- Job: holds the outer rings of a bearing pair in the foot of a leg's fork, so that the fork can't pull off its spindle.
- Datum: the fork's foot face, 36 mm square, with M4 threads on a 26.5 mm square.
- The bearing seat is Ø28. The outer ring lies 1.0 mm below the foot face, and bearing widths vary a little.
- The spindle's neck, Ø17, passes through and turns against the cover. Its Ø30 collar stands 7.3 mm from the foot face.
- The inner rings must stay untouched; they reach out to about Ø17.
- Load: 3.8 kN pull, repeated, on the outer rings.
- Screw heads must not reach the collar. 360 a year.

The cover has to press on the outer ring and on nothing else. With bearings of full width the recess is 1.0 mm deep, and a 1.3 mm spigot would clamp them. But each bearing of a matched pair may be up to 0.25 mm narrow. The recess is then up to 1.5 mm deep, and such a cover would land on the fork with the outer rings 0.2 mm loose. So the Ø27.8 spigot is 1.7 mm high: the plate stands 0.2 to 0.7 mm off the fork, and still clears the collar by 0.6 mm. The Ø23.5 hole clears the neck and the inner rings.

Because the corners stand free, the M4 screws are tightened crosswise to only 1.3 N m. That gives about 1.3 / (0.2 × 0.004) = 1.6 kN each, 6.5 kN in all, well above the 3.8 kN pull.

It is milled from 36 mm square C45 bar, which matches the fork's foot. At 6 mm thick and 0.7 mm off, it leaves 0.6 mm to the collar. The screw heads need 4.2 mm counterbores to stay below the surface. That leaves 1.8 mm of steel under each head and about 1 mm beside it, one more reason for steel and the low torque.

CAD program (OpenSCAD, mm):

```openscad
// Swivel cover. Faces the fork's foot at z = 0; its spigot clamps the outer rings. Its corners stand free, so its screws are tightened crosswise, to 1.3 N m only.

$fn = 96;

CLEAR = 4.5;  // M4
CBORE = [7.6, 4.2];  // M4: diameter, depth
EDGE = 0.3;
MILLED_PLAY = 0.2;
FORK_W = 36;
SCREW_BEARING = [12, 28, 8];  // the swivel's bearings, 7001: bore, outside, width
ABUTMENT_D = 23.5;
SWIVEL_T = 6;
SWIVEL_SPIGOT = 1.7;  // the recess is 1.0 deep, and up to 1.5 with narrow bearings
SWIVEL_X = 13.25;
eps = 0.01;

module four(x, y) {
    for (sx = [-1, 1], sy = [-1, 1])
        translate([sx * x, sy * y, 0])
            children();
}

module spigot() {
    r = (SCREW_BEARING[1] - MILLED_PLAY) / 2;
    rotate_extrude()
        polygon([
            [0, -eps],
            [r, -eps],
            [r, SWIVEL_SPIGOT - EDGE],
            [r - EDGE, SWIVEL_SPIGOT],
            [0, SWIVEL_SPIGOT]
        ]);
}

module screw_hole() {
    translate([0, 0, -SWIVEL_T - eps]) {
        cylinder(d = CBORE[0], h = CBORE[1] + eps);
        cylinder(d = CLEAR, h = SWIVEL_T + 2 * eps);
    }
}

module cover() {
    difference() {
        union() {
            translate([-FORK_W / 2, -FORK_W / 2, -SWIVEL_T])
                cube([FORK_W, FORK_W, SWIVEL_T]);
            spigot();
        }
        translate([0, 0, -SWIVEL_T - eps])
            cylinder(d = ABUTMENT_D, h = SWIVEL_T + SWIVEL_SPIGOT + 2 * eps);
        four(SWIVEL_X, SWIVEL_X)
            screw_hole();
    }
}

cover();
```
